On a dividing head, a round plate turns with the spindle and carries degree marks on its rim. A small fixed pointer shows which mark is uppermost.

Positions are with the spindle level, measured ahead of the tilt axis and above the spindle axis.

- Plate: 55 mm radius, from 40 to 49 mm ahead. The marks start at its rear edge, are 3 to 5 mm long and lie 0.96 mm apart.
- Mounting: an M4 hole in the body's rim, 22.8 mm ahead and 66.2 mm above. The surface there has a radius of 70 mm about the tilt axis and slopes down toward the plate at 19°.
- The tip must reach over the marks and stay close to the rim without touching it.
- It must be possible to set the tip sideways to a mark at assembly.
- Make 2,000 a year. The part meets coolant and the occasional knock, but no working load.

The mounting surface already slopes toward the plate, but a straight strip of this length would end 3.7 mm above the rim. A 13° bend brings the tip down to 1 mm, near enough to read and still clear of the turning plate. The tip reaches about 3 mm over the rim, onto the marks.

The part is laser cut from 1.2 mm brass strip and bent once. Brass does not rust in coolant, and it takes the 2 mm inside radius easily. No form needs tooling of its own.

A 10 mm square pad gives the 7 mm head of an M4 cap screw a full seat. There is only one screw, so the pointer can be swung about it to bring the tip onto a mark before tightening. The tail is 3 mm wide and narrows over its last 7 mm to 0.6 mm, less than the 0.96 mm between marks.

CAD program (OpenSCAD, mm):

```openscad
// Pointer. The origin is the centre of the screw hole, on the pad's underside;
// X runs along the pad toward the tip, Z away from the body.

$fn = 96;

POINTER_T = 1.2;
POINTER_PAD = 10;
POINTER_W = 3;
POINTER_KNEE = 9.5;
POINTER_L = 13;
POINTER_BEND = 13;
POINTER_R = 2;

eps = 0.01;
root = POINTER_PAD / 2 - 1;  // the arm starts inside the pad

// Point in the side view: at radius r and angle a round the knee, then s along the tangent
function bent(r, a, s = 0) = [
    POINTER_KNEE + r * sin(a) + s * cos(a),
    -POINTER_R + r * cos(a) - s * sin(a)
];

module pad() {
    linear_extrude(POINTER_T)
        difference() {
            offset(r = 0.6)
                square(POINTER_PAD - 2 * 0.6, center = true);
            circle(2.25);
        }
}

module arm_side() {
    outer = POINTER_R + POINTER_T;
    polygon(concat(
        [[root, 0]],
        [for (a = [0 : POINTER_BEND]) bent(POINTER_R, a)],
        [bent(POINTER_R, POINTER_BEND, POINTER_L + eps),
         bent(outer, POINTER_BEND, POINTER_L + eps)],
        [for (a = [POINTER_BEND : -1 : 0]) bent(outer, a)],
        [[root, POINTER_T]]
    ));
}

// Seen square to the tail, with the knee at x = 0
module arm_outline() {
    polygon([
        [-POINTER_KNEE, -POINTER_W / 2],
        [POINTER_L - 7, -POINTER_W / 2],
        [POINTER_L, -0.3],
        [POINTER_L, 0.3],
        [POINTER_L - 7, POINTER_W / 2],
        [-POINTER_KNEE, POINTER_W / 2]
    ]);
}

module arm() {
    intersection() {
        rotate([90, 0, 0])
            linear_extrude(POINTER_W + 2, center = true)
                arm_side();
        translate([POINTER_KNEE, 0, -POINTER_R])
            rotate([0, POINTER_BEND, 0])
                linear_extrude(4 * POINTER_PAD, center = true)
                    arm_outline();
    }
}

union() {
    pad();
    arm();
}
```
